Inside a vehicle's soft rear bumper, a contact strip must close when somebody is touched. It needs a firm bed that still gives way while the vehicle stops.
- The cushion stands on a flat steel back. It is 440 mm wide and 112 mm deep, with front corners of 55 mm radius and sides that taper by 1°.
- The strip is 5 mm thick and 16 mm wide, and closes at 20 N. It follows the cushion's outline, with its outer face 15 mm under the surface.
- Its 3.5 mm lead comes through the back at mid-width.
- The slot in the cushion is 24 mm high at the back and 20.7 mm at the strip.
- At 0.15 m/s, the brakes take 0.3 s to close. The motor can drive the vehicle at up to 2.7 m/s.
- 100 bumpers a year.

The strip closes only if its bed is firmer than the foam over it, yet the vehicle still moves 0.15 × 0.3 = 45 mm before the brakes bite. Firm closed-cell foam does both, and takes up no water.

The outline is the cushion's own, set 20 mm inward: 15 mm of cover and 5 mm of strip. That leaves 92 mm of depth, about twice the travel. It is enough at 0.15 m/s only: at 2.7 m/s the vehicle would cover 2.7 × 0.3 = 0.8 m before the brakes bite, and no bed that fits this cushion could take that up. The designer of the vehicle's control board, which already caps the speed in bends, is therefore asked to cap it at 0.15 m/s in reverse. The bed is sized for that cap, and the bumper must not be relied on without it. The bed's corners have a radius of 35 mm, so the strip bends gently round them and stays live at the sides.

The bed is 20 mm thick, a little more than the strip's width, and slides into the slot. It is made as two halves with 6 mm between them for the lead. Each half is flat and the same on both faces, so one laser-cut shape, turned over, does for left and right.

The model, in build123d:

```python
"""Rear bumper core."""

from math import radians, tan
from build123d import *

TUBE = 30
HALF = TUBE / 2
TAIL_TUBE_X = 632
BUMPER_H = 135
CARRIER_T = 3
BACK_T = 5
REAR_BUMPER = dict(back=TAIL_TUBE_X + HALF + CARRIER_T + BACK_T, depth=112, sweep=0, width=440, z=207)
BUMPER_CORNER = 55
BUMPER_DRAFT = 1
STRIP_T = 5
STRIP_UNDER = 15
CORE_T, CORE_GAP = 20, 6  # two pads of firm foam bear the contact strip, with its lead between them
ALONG_X = Plane.YZ  # y, z


def bumper_plan(size, inset=0):
    """A cushion seen from above, or a line so far under its face; x runs across the vehicle, and its back lies on y = 0."""
    flank = size["depth"] - size["sweep"]
    side = [(size["width"] / 2 - y * tan(radians(BUMPER_DRAFT)), y) for y in (-BUMPER_H, flank)]
    with BuildSketch(mode=Mode.PRIVATE) as plan:
        Polygon(*side, *[(0, size["depth"])] * (size["sweep"] > 0), *[(-x, y) for x, y in reversed(side)], align=None)
        fillet([v for v in plan.vertices() if v.Y > 0], BUMPER_CORNER)
        if inset:
            offset(amount=-inset)
        Rectangle(2 * size["width"], 2 * size["depth"], align=(Align.CENTER, Align.MIN), mode=Mode.INTERSECT)
    return plan.sketch


size = REAR_BUMPER

with BuildPart() as core:
    extrude(bumper_plan(size, STRIP_UNDER + STRIP_T), CORE_T / 2, both=True)
    split(bisect_by=ALONG_X.offset(CORE_GAP / 2))

result = core.part
```
